- Keeps a coated wire shelf grid from rattling inside its tubular rim.
- Sits on a 3 mm wire, which is the datum. The wire is already welded in at both ends, so the part must go on from the side.
- Along the wire there are 38 mm free between two crossing wires.
- The rim is a 19 mm round tube parallel to the wire, its axis 12.5 mm to the side and 3.35 mm higher.
- The distance between wire and tube may scatter by an estimated 0.75 mm either way.
- It has to stay in place while the rim is pushed on, and carries no shelf load.
- Black, indoors, damp at times. Eight a rack: 24,000 a year.

The tube's surface is 3.4 mm from the wire's axis, and that distance scatters, so a solid block would either jam or hang loose. I use a soft sleeve with two lips, moulded in black TPE. The sleeve is 5.6 mm across and 8 mm long. Its 2.2 mm slit is narrower than the wire, so it snaps on from the side and stays there.

The lips stand 30 degrees either side of the line to the tube's axis and straddle the tube. They reach 5 mm from the wire's axis and thin from 1.3 mm at the sleeve to 0.8 mm at the tip, so they bend aside easily. At nominal distance they are bent about 0.7 mm, while the sleeve's body stays 0.6 mm clear. That is close to the full scatter, so contact at the widest gap has to be tested. At the narrowest gap, 2.7 mm, the tube touches the body too and presses about 0.1 mm into its 1.3 mm wall, which is soft enough to give. The section is the same from end to end, which lets the part be drawn off its core lengthwise.

CAD program (CadQuery, mm):

```python
"""Buffer. A slit sleeve; its two lips straddle the frame's tube, bend aside, and take up the scatter of frame and grid.
The wire's axis is z, and x points at the tube's axis."""

import cadquery as cq

WIRE_D = 3
BUFFER_D, BUFFER_L = 5.6, 8
BUFFER_SLIT, LIP_REACH, LIP_ROOT, LIP_TIP, LIP_ANGLE = 2.2, 5, 2, 0.8, 30

lip = (
    cq.Workplane("XY")
    .polyline([(0, -LIP_ROOT / 2), (LIP_REACH, -LIP_TIP / 2), (LIP_REACH, LIP_TIP / 2), (0, LIP_ROOT / 2)])
    .close()
    .extrude(BUFFER_L / 2, both=True)
    .edges("|Z")
    .edges(">X")
    .fillet(0.3)
)

buffer = cq.Workplane("XY").cylinder(BUFFER_L, BUFFER_D / 2)
for side in (-1, 1):
    buffer = buffer.union(lip.rotate((0, 0, 0), (0, 0, 1), side * LIP_ANGLE))

buffer = buffer.cut(cq.Workplane("XY").cylinder(BUFFER_L, WIRE_D / 2))
buffer = buffer.cut(cq.Workplane("XY").box(BUFFER_D, BUFFER_SLIT, BUFFER_L).translate((-BUFFER_D / 2, 0, 0)))

result = buffer
```
